This is the front plate of a vacuum lifter's turning frame. Places are from the hub's axis, with X along the frame.

Behind it, and welded to it, lie six 70 mm square sockets, two along X and four at 27° to it, and two steel cross members at Y ±163. In front stand two trays, 252 x 446 mm, at X ±322. Each has four M4 screws, at X 218, Y ±50 and X 434, Y ±122, mirrored for the other.

A bearing housing passes through: its tail is 122 mm across, with a 28 mm latch body at Y 76. Eight M10 screws hold it, on a 78 mm radius at 35, 65, 115 and 145° and mirrored below. A 6 mm doubler, 315 mm across and welded to the plate's front, centres it.

Cables pass in 38 mm grommets at X ±318, Y ±58. Bosses of 18 mm stand at (216, -204) and (-216, 204).

A full load puts up to 68 kN in the plate along X. Outdoors; 100 a year.

The plate is one flange of a welded frame and the floor for two trays. Everything on it is an outline or a hole, so I laser-cut it from 4 mm S355. It measures 896 x 450 mm, flush with the trays' outer sides.

The middle opening is a 124 mm circle for the housing, with a 32 mm slot for the latch. It leaves 1 mm round the housing, because this plate needn't centre it. The section through the opening, 296 mm of width x 4 mm, carries 68 kN at 57 MPa. The weakest section runs through the windows at X ±410: 247 mm are left there, and the full 68 kN would make 69 MPa, a fifth of the steel's yield strength.

The M10 holes are 11 mm. The cable holes are 44 mm, so that the grommets' rims sit free inside them, and the boss holes are 28 mm.

The eight M4 holes are tapped straight into the plate, after welding, so that heat can't shift them. They lie between the sockets, where a screw's tip can come through.

Four windows between the sockets take out 0.8 kg.

CAD program (build123d, mm):

```python
"""Deck."""

from math import cos, radians, sin
from build123d import *

SHEET = 1.5
BODY_L, BODY_H, BAY_W = 900, 450, 388
DECK_T, DECK_R = 4, 3
DECK_WINDOW = [(350, 50, 10), (420, 50, 10), (420, 158, 10), (350, 122, 10)]
CABLE_WAY, CABLE_WAY_D, BOSS_WAY_D = (318, 58), 44, 28
DECK_PLAY = 2
LATCH_WAY_D = 32
TANK_PORT = (216, 204)
HOUSING_D = 122
FLANGE_BOLT_R, FLANGE_BOLT_ANGLES = 78, (35, 65, 115, 145, 215, 245, 295, 325)
FLANGE_BOLTS = [(FLANGE_BOLT_R * cos(radians(a)), FLANGE_BOLT_R * sin(radians(a))) for a in FLANGE_BOLT_ANGLES]
INDEX_R = 76
BOX_W, BOX_X = (BODY_L - BAY_W) / 2, (BODY_L + BAY_W) / 4
LID_PLAY = 0.5
TRAY_W = BOX_W - 2 * (SHEET + LID_PLAY)
SIDE_WALL = BOX_X + TRAY_W / 2
TRAY_SCREWS = [(x, s * y) for x, y in ((218, 50), (434, 122)) for s in (1, -1)]
CUT = Mode.SUBTRACT
SIDES = (1, -1)


def outline(corners, plane=Plane.XY):
    """A polygon; a third number rounds that corner."""
    with BuildSketch(plane) as sketch:
        Polygon(*[c[:2] for c in corners], align=None)
        for corner in corners:
            if len(corner) == 3:
                fillet(sketch.vertices().sort_by_distance((*corner[:2], 0))[0], corner[2])
    return sketch.sketch


def housing_way(play):
    """The opening for the housing's tail and the latch beside it."""
    with BuildSketch() as opening:
        Circle((HOUSING_D + play) / 2)
        with Locations((0, INDEX_R / 2)):
            SlotCenterToCenter(INDEX_R, LATCH_WAY_D, rotation=90)
    return opening.sketch


with BuildPart() as deck:
    with BuildSketch():
        RectangleRounded(2 * SIDE_WALL, BODY_H, DECK_R)
    extrude(amount=DECK_T)
    for sx in SIDES:
        for sy in SIDES:
            extrude(outline([(sx * x, sy * y, r) for x, y, r in DECK_WINDOW]), DECK_T, both=True, mode=CUT)
    extrude(housing_way(DECK_PLAY), DECK_T, mode=CUT)
    with Locations(*FLANGE_BOLTS):
        Hole(11 / 2)
    with GridLocations(2 * CABLE_WAY[0], 2 * CABLE_WAY[1], 2, 2):
        Hole(CABLE_WAY_D / 2)
    with Locations(*[(s * TANK_PORT[0], -s * TANK_PORT[1]) for s in SIDES]):
        Hole(BOSS_WAY_D / 2)
    with Locations(*[(s * x, y) for s in SIDES for x, y in TRAY_SCREWS]):
        Hole(4 / 2)

result = deck.part
```
